- Leads four motor cables, bundled to 11 mm, through the hollow reducer that turns a robot's forearm.
- It turns with the forearm's flange, ±195°. That flange has a 27 mm bore, 15 mm long, starting at the reducer's output face.
- Behind that face the reducer's input shaft and belt pulley surround the tube. Their bore is 36 mm, they end 74.5 mm back, and they spin at about 3,100 rpm.
- A bought push-in bush for a 22 mm bore guards the cables at each mouth.
- The cables twist and rub in it all day. Nothing else loads it.
- 400 a year.

The tube keeps slow cables away from a fast shaft, so it must stay clear of the shaft and reach past its end. It is 26.2 mm across inside the reducer, which leaves 4.9 mm all round, and it extends 88 mm back, 13.5 mm beyond the pulley.

Hollow C45 bar, 36 mm across with a 20 mm bore, is a stock size. It is bored to 22 mm for the bushes and turned outside. The wall is 2.1 mm there, stiff enough for a tube held at one end.

In the flange the diameter steps up to 26.94 mm, a close fit that retaining compound fills over the full 15 mm. A head 33 mm across and 3 mm thick stops against the flange on the forearm's side. It sets the depth during gluing, and stops the tube from sliding rearward. Toward the forearm only the bond holds it: if that fails, 13.5 mm of travel brings the tube's end into the spinning pulley and bares the cables to it. At 10 N/mm² the bond bears over 10 kN, against a tube of 0.14 kg and the cables' drag, so it is ample on degreased faces. A push of 500 N toward the forearm proves each one once it has cured.

The model, in build123d:

```python
"""J4 cable tube."""

import math
from build123d import *

FOREARM_L = 700
LEAD_IN = 0.5  # chamfer of bores and spigots
PLAY = 0.04  # comes off a spigot's diameter
J4_X = -162
J4_TUBE_D = 27
J4_TUBE_BORE = 22
J4_TUBE_L = 88
J4_TUBE_HEAD = 3
ROOT_X = 528
ROOT_PILOT_H = 5


def half_section(points):
    """A sketch for revolving about z, from (radius, z) points."""
    with BuildSketch(Plane.XZ) as half:
        with BuildLine():
            Polyline(*points, close=True)
        make_face()
    return half.sketch


def contour(steps, inside=False):
    """(radius, z) points along steps (diameter, from z, to z), with a lead-in at every outside corner; where two steps don't meet, a cone joins them."""
    way, points = -1 if inside else 1, []
    for k, (d, z0, z1) in enumerate(steps):
        r = d / 2
        drops = [way * (r - steps[j][0] / 2) * (abs(steps[j][end] - z) < 1e-6) if 0 <= j < len(steps) else LEAD_IN * (z1 > z0) for j, end, z in ((k - 1, 2, z0), (k + 1, 1, z1))]
        low, high = (min(LEAD_IN, drop) for drop in drops)
        points += [(r - way * low, z0), (r, z0 + LEAD_IN)] if low > 0 else [(r, z0)]
        points += [(r, z1 - LEAD_IN), (r - way * high, z1)] if high > 0 else [(r, z1)]
    return [p for k, p in enumerate(points) if k == 0 or math.dist(p, points[k - 1]) > 1e-6]


def turned(outside, inside=None):
    """The half section of a turned piece."""
    back = contour(inside, True)[::-1] if inside else [(0, outside[-1][2]), (0, outside[0][1])]
    return half_section(contour(outside) + back)


J4_FLANGE_T = FOREARM_L + J4_X - ROOT_X
J4_WEB = J4_FLANGE_T + ROOT_PILOT_H
J4_TUBE_STEPS = [(J4_TUBE_D - 0.8, -J4_TUBE_L, 0), (J4_TUBE_D - 1.5 * PLAY, 0, J4_WEB), (J4_TUBE_D + 6, J4_WEB, J4_WEB + J4_TUBE_HEAD)], [(J4_TUBE_BORE, -J4_TUBE_L, J4_WEB + J4_TUBE_HEAD)]

with BuildPart() as tube:
    revolve(turned(*J4_TUBE_STEPS), Axis.Z)

result = tube.part
```
